A camera mast on a robot's roof stands upright at work and folds backward for transport. This part carries its hinge and guides its rear stay.

- Datum: hinge line, 35.5 mm above the roof beams; y forward, x right.
- Two aluminium beams, 50 mm wide, centred at y = -15 and -280, to stand on.
- The part lies in a gap 100 mm wide between solar modules. On the rear beam their clamps narrow it to 60 mm.
- Mast: 25 mm square, on an 8 mm shoulder screw. Folded, it rests level on a 20 mm high rubber buffer with an M4 stud at y = -566.
- Rear stay: 8 mm thick, left of the mast. Its M6 foot bolt travels at z = -19.5 from y = -320 (upright) to -557 (folded) and is clamped by hand at the front end.
- Side stay: turns on the hinge line too, on a lug welded to the front beam 185 mm left of the mast, with an 8 mm hole in line with the hinge's. Folded, it crosses the part's left side with its lower edge at z = -8.
- Jolts pull the rear stay with about 120 N.
- Hands reach in; rain.
- 12 a year.

Hinge, slot and buffer must keep their places to each other, so one long channel carries all three. It is laser-cut from 3 mm 5052 sheet, folded twice and welded across both beams.

Inside it is 45 mm wide: the mast leaves 10 mm on each side, enough for the 8 mm stay. Outside it is 51 mm and fits the gap between the modules, with 4.5 mm to spare on each side at their clamps.

The sides are 26 mm high, which leaves 1.5 mm under the folded side stay, and rise at the front to ears round the hinge. Their 8 mm holes are reamed after welding, since the heat would pull them out of line.

The left side has a slot 6.3 mm wide. Its front end stops the stay with the mast upright, 15 mm behind the rear beam, so the pull goes into the frame. Its rear end leaves 1 mm spare when the mast is folded.

Edges are broken by 0.3 mm for the hands.

CAD program (OpenSCAD, mm):

```openscad
// Mast foot. Its ears and the side stay's lug are reamed in line once they are welded to the roof.

$fn = 96;
eps = 0.01;

EDGE_BREAK = 0.3;  // on the cut edges that a hand meets, where a piece is too long to be tumbled
MAST = 25;
// the foot between the modules, with its slot and buffer
FOOT_T = 3;
FOOT_W = 45;
FOOT_H = 26;
FOOT_END = -580;
BUFFER_H = 20;
BUFFER_Y = -566;
HINGE_H = FOOT_T + BUFFER_H + MAST / 2;
REAR_STAY_Z = 180;
STAY_HOLE = 6.3;
SLIDER_Y = -320;
SLIDER_H = 16;
SLIDER_Z = SLIDER_H - HINGE_H;
STAY_L = norm([SLIDER_Y, REAR_STAY_Z - SLIDER_Z]);
SLIDER_END = -REAR_STAY_Z - sqrt(pow(STAY_L, 2) - pow(SLIDER_Z, 2)) - 1;
PIVOT_D = 8;
CLEAR_4 = 4.5;

FOOT_EAR = 13;

half = FOOT_W / 2;
floor_z = FOOT_T - HINGE_H;
fold = floor_z + FOOT_T;
edge = FOOT_H - HINGE_H;
lap = fold + 1;  // the channel's sides run up into the walls

function unit(v) = v / norm(v);

// [point, outward normal] along a corner at b of a counterclockwise outline.
// A third number rounds the corner; a sharp corner has a level normal.
function corner(a, b, c) =
    len(b) < 3 ? [[b, [sign(c.y - a.y), 0]]] :
    let (
        here = [b.x, b.y],
        r = b[2],
        back = unit([a.x, a.y] - here),
        on = unit([c.x, c.y] - here),
        half_angle = acos(back * on) / 2,
        side = sign(back.y * on.x - back.x * on.y),
        centre = here + unit(back + on) * r / sin(half_angle),
        from = atan2(back.x, -back.y),
        turn = 180 - 2 * half_angle,
        steps = ceil(turn * $fn / 360)
    )
    [for (i = [0 : steps])
        let (angle = from + side * turn * i / steps, n = [cos(angle), sin(angle)])
        [centre + side * r * n, n]];

function outline(points) =
    let (n = len(points))
    [for (i = [0 : n - 1])
        each corner(points[(i + n - 1) % n], points[i], points[(i + 1) % n])];

// An outline extruded along z, with its edges broken at both ends.
module brushed(points, length) {
    rim = outline(points);
    n = len(rim);
    layers = [
        [0, EDGE_BREAK],
        [EDGE_BREAK, 0],
        [length - EDGE_BREAK, 0],
        [length, EDGE_BREAK]
    ];
    polyhedron(
        points = [for (layer = layers, p = rim)
            [p[0].x - layer[1] * p[1].x, p[0].y - layer[1] * p[1].y, layer[0]]],
        faces = [
            [for (i = [0 : n - 1]) i],
            [for (i = [n - 1 : -1 : 0]) 3 * n + i],
            for (k = [0 : 2], i = [0 : n - 1])
                let (j = (i + 1) % n)
                [k * n + i, (k + 1) * n + i, (k + 1) * n + j, k * n + j]
        ],
        convexity = 6
    );
}

module channel() {
    translate([0, FOOT_EAR, 0])
        rotate([90, 0, 0])
            brushed([
                [-half - FOOT_T, lap],
                [-half - FOOT_T, floor_z - FOOT_T, 2 * FOOT_T],
                [half + FOOT_T, floor_z - FOOT_T, 2 * FOOT_T],
                [half + FOOT_T, lap],
                [half, lap],
                [half, floor_z, FOOT_T],
                [-half, floor_z, FOOT_T],
                [-half, lap]
            ], FOOT_EAR - FOOT_END);
}

module wall() {
    rotate([90, 0, 90])
        brushed([
            [FOOT_END, fold],
            [FOOT_EAR, fold],
            [FOOT_EAR, FOOT_EAR, 10],
            [-FOOT_EAR, FOOT_EAR, 10],
            [-3 * FOOT_EAR, edge, 10],
            [FOOT_END, edge, 4]
        ], FOOT_T);
}

// A length of the stay's slot, from x within the sheet.
module slot(x, h, r1, r2) {
    hull()
        for (y = [SLIDER_END, SLIDER_Y])
            translate([-half - FOOT_T + x, y, SLIDER_Z])
                rotate([0, 90, 0])
                    cylinder(h = h, r1 = r1, r2 = r2);
}

module stay_slot() {
    r = STAY_HOLE / 2;
    mouth = EDGE_BREAK + eps;
    slot(-eps, mouth, r + mouth, r);
    slot(-eps, FOOT_T + 2 * eps, r, r);
    slot(FOOT_T - EDGE_BREAK, mouth, r, r + mouth);
}

// A channel across both front beams, with ears for the hinge and a slot for the rear stay.
module mast_foot() {
    difference() {
        union() {
            channel();
            for (x = [half, -half - FOOT_T])
                translate([x, 0, 0])
                    wall();
        }
        stay_slot();
        translate([0, BUFFER_Y, floor_z])
            cylinder(h = 3 * FOOT_T, d = CLEAR_4, center = true);
        rotate([0, 90, 0])
            cylinder(h = FOOT_W + 2 * FOOT_T + 2, d = PIVOT_D, center = true);
    }
}

mast_foot();
```
